The overload trip of a 700 A breaker pole needs a conductor that heats a bimetal by about 95 K at a current between 1.05 and 1.3 times the rating, within a pole loss of 70 W and without cooking the cable terminal. From the M12 terminal bolt's axis, whose nut has a 26 mm flange, the copper terminal strap covers its front up to 32 mm above, with two 4.2 mm screws 24.5 mm above and 13 mm to each side; the bimetal's leg stands 36 mm above, with 4 mm rivets 48 mm above and 7 mm to each side. A magnet yoke with legs 44 mm apart is held behind it by 4 mm rivets 71 mm above and 11 mm to each side, a 7.6 mm spring passes through on the centre line 66 mm above, and the braid joins the back from 79 to 91 mm above; 40,000 heaters a year.

Everywhere else in the pole heat is a loss; here it is the signal. Copper of this size would stay too cool, so I use phosphor bronze, which has several times its resistance. The heater should give about 23 W at 700 A, an estimate to be tested together with the bimetal.

It is a flat strip of 39 x 4 mm, at 700 / 156 = 4.5 A/mm², and clears the magnet yoke's legs by 2.5 mm on each side. Beside the bimetal's leg it necks to 26 mm for a length of 8 mm. There the current density rises to 700 / 104 = 6.7 A/mm², so the strip is hottest where the bimetal senses it, and the smaller section passes less heat to the terminal.

The strip is 76 mm long. Its lower end laps the terminal strap by 17 mm and stays 2 mm clear of the nut's flange; its upper end carries the braid. An 8.5 mm hole lets the spring through.

One die pierces and blanks the part, with no bends. It is silvered before brazing, because the braid would soak up the plating bath.

The part in build123d (millimetres):

```python
"""Heater. About 23 W at 700 A; the neck keeps its heat at the bimetal and away from the terminal.

x runs across the pole from its centre line, y up from the breaker's middle and z from the breaker's back
toward its front. The terminal bolt's axis is at y = -151.
"""

from build123d import *

SIDES = (-1, 1)
COPPER = 5
PAD = 28
PAD_TOP = PAD + COPPER
STRAP_SCREW_X = 13
STRAP_SCREW_U = 126.5
HEATER_T = 4
HEATER_W = 39
HEATER_U = (-136, -60)
HEATER_BACK = PAD - HEATER_T
ARMATURE = Vector(-106, 44)
POLE_ARM = 21
BIMETAL_RIVETS, MAGNET_RIVETS = [(s * 7, -103) for s in SIDES], [(s * 11, -80) for s in SIDES]
BIMETAL_U = -114
SPRING_U = ARMATURE.X + POLE_ARM
CUT = Mode.SUBTRACT


def span(size, inset=0):
    low, high = sorted(size) if isinstance(size, tuple) else (-size, size)
    return low + inset, high - inset


def about(middle, half):
    return middle - half, middle + half


def patch(xs, ys, mode=Mode.ADD, at=(0,)):
    (x0, x1), (y0, y1) = span(xs), span(ys)
    with Locations(*[(x + x0, y0) for x in at]):
        Rectangle(x1 - x0, y1 - y0, align=Align.MIN, mode=mode)


def discs(diameter, points, mode=Mode.ADD):
    with Locations(*points):
        Circle(diameter / 2, mode=mode)


def strap_screws(e):
    return [(s * STRAP_SCREW_X, e * STRAP_SCREW_U) for s in SIDES]


def neck(width, us, low):
    with BuildSketch(Plane.XY.offset(low), mode=Mode.PRIVATE) as sides:
        patch(5, us, at=[s * (width / 2 + 5) for s in SIDES])
        fillet(sides.vertices(), 3)
    extrude(sides.sketch, PAD_TOP - low, mode=CUT)


with BuildPart() as heater:
    with BuildSketch(Plane.XY.offset(HEATER_BACK)):
        patch(HEATER_W / 2, HEATER_U)
        fillet(vertices(), HEATER_T / 2)
        discs(5, strap_screws(-1), CUT)
        discs(4.2, BIMETAL_RIVETS + MAGNET_RIVETS, CUT)
        discs(8.5, [(0, SPRING_U)], CUT)
    extrude(amount=HEATER_T)
    neck(26, about(BIMETAL_U - 2, 4), HEATER_BACK)

result = heater.part
```
